- Front upright of the stand of a hand-cranked meat mixer. It carries one end of a tilting tub, the gearbox and a tub lock.
- Heights are from the bench, sideways sizes from the centreline.
- Tub pivot: a ring with a 53 mm spigot at height 208. Crank bearing seat: a 30 mm spigot at height 256.
- Two tie rods, M6 screws, at ±95.5, height 69.65.
- Two M10 feet at ±117, 18 mm out from the plate's tub side; their seat is at height 20.
- Gearbox cover: a box 148 mm wide inside, 151 outside, from height 131 to 301. Its sides and roof reach back to the plate's tub side; its floor stops 0.6 mm in front of the plate. Four M6 screws enter from its sides, 15 mm out, at heights 147.5 and 284.5.
- Lock: an M6 stud at height 94 slides from -96 to -75.
- Load: half of 300 N, and 75 N m between gearbox and lock at a jam.
- Wet, salty, washed daily. 2,000 a year.

One sheet can do all of this if its edges are bent to where the neighbours need them. I use 3.04 mm 304, laser-cut, bent and brushed.

The foot edge turns out into a 31 mm sole with 11 mm holes for the feet. The base is 263 mm wide there and narrows to 240 at the shoulders.

Above them the plate becomes a column whose sides turn out into 25 mm cheeks. They measure 147.4 mm over the outside, so the cover slides over them with 0.3 mm a side. Each cheek has two 8 mm holes for the pilots of M6 weld nuts, because the cover's screws can't be reached from inside.

A relief of 10 x 7 mm at the foot of each cheek frees the bend from the shoulder. It also lets in the lower ends of the cover's sides, which reach 2 mm below the shoulder line.

The stud's slot is 6.6 mm wide. The bores for ring and seat have 0.2 mm of play for welding in a jig.

The part in CadQuery (millimetres):

```python
"""Front plate."""

import math

import cadquery as cq

COVER_T = 1.52
PLATE_T = 3.04
PLAY = 0.2
BREAK = 0.5
M6 = 6
M10 = 10
CLEAR = {M6: 6.6, M10: 11}
WELD_NUT_PILOT_D = 8
AXIS_Z = 208
TUB_R = 132
RING_SPIGOT_D = 53
PLATE_SEAT_SPIGOT_D = 30
BASE_Z, BASE_W, SHOULDER_Z, SHOULDER_W, SHOULDER_R = 20, 263, 133, 240, 28
SOLE_L, SOLE_CORNER = 31, 4  # the flange that takes the feet
FOOT_X = 117
FOOT_OUT = 18
ROD_D = 12.7
ROD_X = 95.5
ROD_Z = AXIS_Z - TUB_R - ROD_D / 2
COVER_W = 151
COVER_H = 170
COVER_Z = 216
COVER_SCREW_PITCH, COVER_SCREW_OUT = 137, 15
COVER_PLAY = 0.3
COLUMN_W, COLUMN_TOP = COVER_W - 2 * (COVER_T + COVER_PLAY), COVER_Z + COVER_H / 2 - COVER_T - COVER_PLAY
CHEEK_L, CHEEK_Z, RELIEF_W, RELIEF_H = 25, 137, 10, 7
MODULE = 1.5
PINION_TEETH = 18
GEAR_TEETH = 46
CENTRES = MODULE * (PINION_TEETH + GEAR_TEETH) / 2
INPUT_Z = AXIS_Z + CENTRES
LOCK_X, LOCK_Z, LOCK_TRAVEL = -78, 94, 18
WEDGE_TAKE_UP = 3


def flange(t, width, height, corner):
    """A square bend along X and its leg, whose outside rises at y = 0 from a sheet that ends at y = -2 t."""
    s = math.sqrt(0.5)
    return (
        cq.Workplane("YZ", origin=(-width / 2, 0, 0))
        .moveTo(-2 * t, 0)
        .threePointArc((-2 * t + 2 * t * s, 2 * t - 2 * t * s), (0, 2 * t))
        .lineTo(0, height)
        .lineTo(-t, height)
        .lineTo(-t, 2 * t)
        .threePointArc((-2 * t + t * s, 2 * t - t * s), (-2 * t, t))
        .close()
        .extrude(width)
        .edges("|Y and >Z")
        .fillet(corner)
    )


def stand_plate(upright, slot_start, slot_end):
    """The flared base with its sole and the lock's slot, under the given upright; Y is the height over the bench."""
    low = BASE_Z + 2 * PLATE_T
    plate = (
        cq.Workplane("XY")
        .polyline([(-BASE_W / 2, low), (BASE_W / 2, low), (SHOULDER_W / 2, SHOULDER_Z), (-SHOULDER_W / 2, SHOULDER_Z)])
        .close()
        .extrude(PLATE_T)
        .edges("|Z and >Y")
        .fillet(SHOULDER_R)
        .union(upright)
    )
    spigot = cq.Workplane("XY").moveTo(0, AXIS_Z).circle((RING_SPIGOT_D + PLAY) / 2).extrude(PLATE_T)
    rods = cq.Workplane("XY").pushPoints([(-ROD_X, ROD_Z), (ROD_X, ROD_Z)]).circle(CLEAR[M6] / 2).extrude(PLATE_T)
    slot = (
        cq.Workplane("XY")
        .center((slot_start[0] + slot_end[0]) / 2, slot_start[1])
        .slot2D(slot_end[0] - slot_start[0] + CLEAR[M6], CLEAR[M6])
        .extrude(PLATE_T)
    )
    sole = (
        flange(PLATE_T, BASE_W, SOLE_L, SOLE_CORNER)
        .rotate((0, 0, 0), (0, 0, 1), 180)
        .translate((0, BASE_Z, 0))
    )
    feet = (
        cq.Workplane("XZ", origin=(0, BASE_Z, 0))
        .pushPoints([(-FOOT_X, FOOT_OUT), (FOOT_X, FOOT_OUT)])
        .circle(CLEAR[M10] / 2)
        .extrude(-PLATE_T)
    )
    return plate.cut(spigot).cut(rods).cut(slot).union(sole).cut(feet)


column = (
    cq.Workplane("XY")
    .moveTo(0, (SHOULDER_Z + COLUMN_TOP) / 2)
    .rect(COLUMN_W - 4 * PLATE_T, COLUMN_TOP - SHOULDER_Z)
    .moveTo(0, INPUT_Z)
    .circle((PLATE_SEAT_SPIGOT_D + PLAY) / 2)
    .extrude(PLATE_T)
)

# bend reliefs, which also take the cover's sides
reliefs = (
    cq.Workplane("XY")
    .center(0, CHEEK_Z - RELIEF_H / 2)
    .rarray(COVER_W + 2 * BREAK - RELIEF_W, 1, 2, 1)
    .rect(RELIEF_W, RELIEF_H)
    .extrude(PLATE_T)
    .edges("|Z")
    .fillet(PLATE_T / 2)
)

cheek = (
    flange(PLATE_T, COLUMN_TOP - CHEEK_Z, CHEEK_L, SOLE_CORNER)
    .rotate((0, 0, 0), (0, 0, 1), -90)
    .translate((COLUMN_W / 2, (CHEEK_Z + COLUMN_TOP) / 2, 0))
)

cover_screws = (
    cq.Workplane("YZ")
    .center(COVER_Z, COVER_SCREW_OUT)
    .rarray(COVER_SCREW_PITCH, 1, 2, 1)
    .circle(WELD_NUT_PILOT_D / 2)
    .extrude(COLUMN_W, both=True)
)

result = (
    stand_plate(column, (LOCK_X - LOCK_TRAVEL, LOCK_Z), (LOCK_X + WEDGE_TAKE_UP, LOCK_Z))
    .cut(reliefs)
    .union(cheek)
    .union(cheek.mirror("YZ"))
    .cut(cover_screws)
)
```
